- Watertight housing for a camera that looks down from under a vehicle's deck, to 5 m depth in a pool. One a year.
- Datum: its vertical axis. Two M3 screws come down through the deck, 18 mm to each side, and reach 5.5 mm into the housing. The deck has a 21 mm hole on the axis.
- An M10 cable fitting with a 10 mm thread seals on the housing's flat back, in that hole.
- Camera board: 36 mm across, two M3 pillars 26 mm apart, 20 mm from board back to lens tip. Leave 10 mm behind it for spare wire.
- The lens tip should end 10 to 16 mm beyond the window's seat.
- Window: acrylic dome, 44 mm inside, with a flange 58 mm across and no holes. A clamp ring, 72 mm outside, holds it with six M3 screws on a 65 mm circle.

Everything but the screws is round about one axis, so the body and its groove are turned from 6061 bar. The threads follow on the mill, and then it is anodised.

The floor is 11 mm thick. It gives the M10 fitting its full thread, and it takes M3 threads from both sides, 7 mm deep, with 2 mm of metal left under each drill point. None of them can leak.

A 42 mm bore clears the 36 mm board. With 10 mm pillars the lens tip stands 41 mm from the back. A body 27 mm long puts it 14 mm beyond the seat, inside the dome.

The dome seals on a face groove, 47 mm inside and 1.15 mm deep. A 1.5 mm cord is squeezed 23% there, and water pressure adds to it. The flange, 72 mm across and 8 mm thick, carries the clamp ring's threads outside the seal, so they can go right through.

The model, in build123d:

```python
"""Down camera body, drawn upside down: its back lies on Z = 0 and the window's seat faces up."""

import math
from build123d import *

UP = (0, 0, 1)
DOWN = (0, 0, -1)
SIDES = (-1, 1)  # both ways from the axis
HANGING = (Align.CENTER, Align.CENTER, Align.MAX)
PITCH = {3: 0.5, 4: 0.7, 5: 0.8, 6: 1, 10: 1.5}
RUN_OUT = 2.5  # pitches of tap drill under a blind thread
DRILL_POINT = 0.3  # height of a 118 degree point, in diameters
BREAK = 0.5  # chamfer on turned and milled edges
POST_THREAD = 7
CAMERA_D, CAMERA_BORE, CAMERA_FLOOR = 52, 42, 11
DOWN_CAMERA_L = 27
DOME_PCD = 65
DOME_SCREWS = 6
CAMERA_FLANGE = 72
CAMERA_FLANGE_T = 8
DOME_RING = 47
DOME_GROOVE_W = 2.2
DOME_GROOVE_DEEP = 1.15
CAMERA_POST_PITCH = 26
CAMERA_MOUNT_PITCH = 36


def polar(r, angle):
    return r * math.cos(math.radians(angle)), r * math.sin(math.radians(angle))


def circle_of(d, count, first=0):
    return [polar(d / 2, first + 360 * k / count) for k in range(count)]


def facing(point, out, across=None):
    """A place whose Z points along out."""
    return Location(Plane(origin=point, z_dir=out, x_dir=across) if across else Plane(origin=point, z_dir=out))


def on_face(points, z, out=UP):
    return [facing((x, y, z), out) for x, y in points]


def outline(points, radius=0, corners=None):
    """A polygon with all its corners, or the listed ones, rounded."""
    with BuildSketch() as sketch:
        with BuildLine():
            Polyline(*points, close=True)
        make_face()
        if radius:
            chosen = [v for v in sketch.vertices() if corners is None or any(math.dist((v.X, v.Y), c) < 0.01 for c in corners)]
            fillet(chosen, radius)
    return sketch.sketch


def half_section(points):
    """Points (radius, z) as a face to revolve about Z."""
    return Plane.XZ * outline(points)


def through(points, d):
    with Locations(*points):
        Cylinder(d / 2, 1000, mode=Mode.SUBTRACT)


def sunk(places, d, depth, point=False):
    """Holes that go in at the places, flat or with a drill's point."""
    with Locations(*places):
        Cylinder(d / 2, depth, align=HANGING, mode=Mode.SUBTRACT)
        if point:
            with Locations((0, 0, -depth)):
                Cone(0, d / 2, DRILL_POINT * d, align=HANGING, mode=Mode.SUBTRACT)


def tapped(places, m, depth):
    sunk(places, m - PITCH[m], depth + RUN_OUT * PITCH[m], point=True)
    sunk(places, m, depth)


def groove(inner_d, outer_d, z, width):
    with BuildSketch(Plane.XY.offset(z)) as ring:
        Circle(outer_d / 2)
        Circle(inner_d / 2, mode=Mode.SUBTRACT)
    extrude(ring.sketch, amount=width, mode=Mode.SUBTRACT)


DOME_HOLES = circle_of(DOME_PCD, DOME_SCREWS)
CAMERA_POSTS = [(s * CAMERA_POST_PITCH / 2, 0) for s in SIDES]
CAMERA_MOUNTS = [(0, s * CAMERA_MOUNT_PITCH / 2) for s in SIDES]


def camera_skin(length):
    r, f, neck = CAMERA_D / 2, CAMERA_FLANGE / 2, length - CAMERA_FLANGE_T
    return [(r - BREAK, 0), (r, BREAK), (r, neck), (f - BREAK, neck), (f, neck + BREAK), (f, length - BREAK), (f - BREAK, length)]


def cup_inside(bore, length, floor):
    return [(bore / 2 + BREAK, length), (bore / 2, length - BREAK), (bore / 2, floor)]


def camera_body(length):
    with BuildPart() as body:
        revolve(half_section([(0, 0), *camera_skin(length), *cup_inside(CAMERA_BORE, length, CAMERA_FLOOR), (0, CAMERA_FLOOR)]))
        groove(DOME_RING, DOME_RING + 2 * DOME_GROOVE_W, length - DOME_GROOVE_DEEP, DOME_GROOVE_DEEP)
        through([(0, 0)], 10)
        sunk(on_face(DOME_HOLES, length), 3, CAMERA_FLANGE_T)
        tapped(on_face(CAMERA_POSTS, CAMERA_FLOOR), 3, POST_THREAD)
    return body.part


with BuildPart() as body:
    add(camera_body(DOWN_CAMERA_L))
    tapped(on_face(CAMERA_MOUNTS, 0, DOWN), 3, POST_THREAD)

result = body.part
```
